Two joints between a servomotor's aluminium castings meet metal to metal and must keep out dust and splashes at up to about 100 °C. Each has a rebate 0.8 mm deep round its edge, open to the outside. The rebate's inner wall is a cross 118.6 mm over 73.6 mm arms, with 1.3 mm radii at the arms' corners and 14.2 mm in the inner corners. The castings' edge lies nominally 3.2 mm outside that wall; at one of the joints, draft leaves only 2.6 mm on the casting with the rebate. Design the seal that fills the rebate; 24,000 are needed a year.

The joint's depth is fixed by metal, so the seal's thickness decides its squeeze. A 1 mm sheet in 0.8 mm is squeezed by 20%, whatever the screws' torque.

FKM stands 100 °C for years. The shape is flat and of one thickness, so a steel-rule die cuts it from sheet, with no mould.

The strip is 2.5 mm wide. Its inner edge follows the rebate's wall, which places it without glue, and its outer edge stays 0.7 mm inside the castings' nominal edge. Rubber keeps its volume when squeezed, and on that open side it can spread. It grows to about 3.1 mm wide, so where draft leaves 2.6 mm it stands out by about 0.5 mm; the rest stays squeezed and seals. The band is one closed piece, so no butt joint can leak.

CAD program (build123d, mm):

```python
"""Gasket. Drawn at its free thickness."""

from build123d import *

BODY, LOBE, CHANNEL_R, EDGE_R = 125, 80, 11, 4.5
GASKET_T = 1
GASKET_INSET = 0.7
REBATE_W = 3.2


def cross(grow=0.0, channel_r=CHANNEL_R):
    """The body's outline, grown all round."""
    with BuildSketch() as outline:
        Rectangle(BODY + 2 * grow, LOBE + 2 * grow)
        Rectangle(LOBE + 2 * grow, BODY + 2 * grow)
        fillet([v for v in outline.vertices() if abs(abs(v.X) - abs(v.Y)) > 1], EDGE_R + grow)
        fillet([v for v in outline.vertices() if abs(abs(v.X) - abs(v.Y)) < 1], channel_r - grow)
    return outline.sketch


def rim_band(inset):
    """From the body's outline, so far in, to the wall of the rebate."""
    with BuildSketch() as rim:
        add(cross(-inset))
        add(cross(-REBATE_W), mode=Mode.SUBTRACT)
    return rim.sketch


with BuildPart() as gasket:
    extrude(rim_band(GASKET_INSET), GASKET_T, dir=(0, 0, 1))

result = gasket.part
```
